A silver-jacketed spring seal in our gauge head must stay central while a ceramic is lowered onto it, and must not be pushed inwards when squeezed. Design the ring that does this.

Datum is the floor of a round nest, 9 mm wide and 1 mm deep, with a 7 mm throat going down from its middle. The seal lies round the nest's mouth, on a seat 1 mm above the datum. Its bore is 9 mm and its cord 1.6 mm. When tightened, the ceramic's flat face comes down to 2.1 mm above the datum, ±0.06, and must never touch the ring. A live rod carrying a 5.6 mm star passes through the middle during assembly.

The ring is in ultra-high vacuum and is baked at 250 °C. We need 500 a year.

The ring carries almost no load, so its sizes follow from what it must guide and what it must not touch. I turn it from 304L bar, which is clean in vacuum and expands with the steel round it.

The outside is 8.9 mm: it drops into the 9 mm nest and guides the seal's bore with the same play. The bore is 7 mm, flush with the throat, so the star passes without a ledge to catch on. That leaves a wall of 0.95 mm.

At 1.9 mm high, it stands 0.9 mm above the seal's seat, just past the middle of the free 1.6 mm cord, so the cord can't climb over it. The ceramic stops 0.2 mm above it, or 0.14 mm with the ceramic at its lowest.

A 0.3 mm chamfer on the lower outer edge clears the nest's corner. The upper one is only 0.1 mm, to keep the guiding height.

CAD program (CadQuery, mm):

```python
"""Centring ring."""

import cadquery as cq

PLAY = 0.1  # sliding fits, off the shaft
EDGE = 0.3  # edge break
THROAT_D = 7
SEAL_D = 9
RING_H = 1.9


ring = (
    cq.Workplane("XY")
    .circle((SEAL_D - PLAY) / 2)
    .extrude(RING_H)
    .faces("<Z").edges().chamfer(EDGE)
    .faces(">Z").edges().chamfer(EDGE / 3)
    .faces(">Z").workplane().hole(THROAT_D)
)

result = ring
```
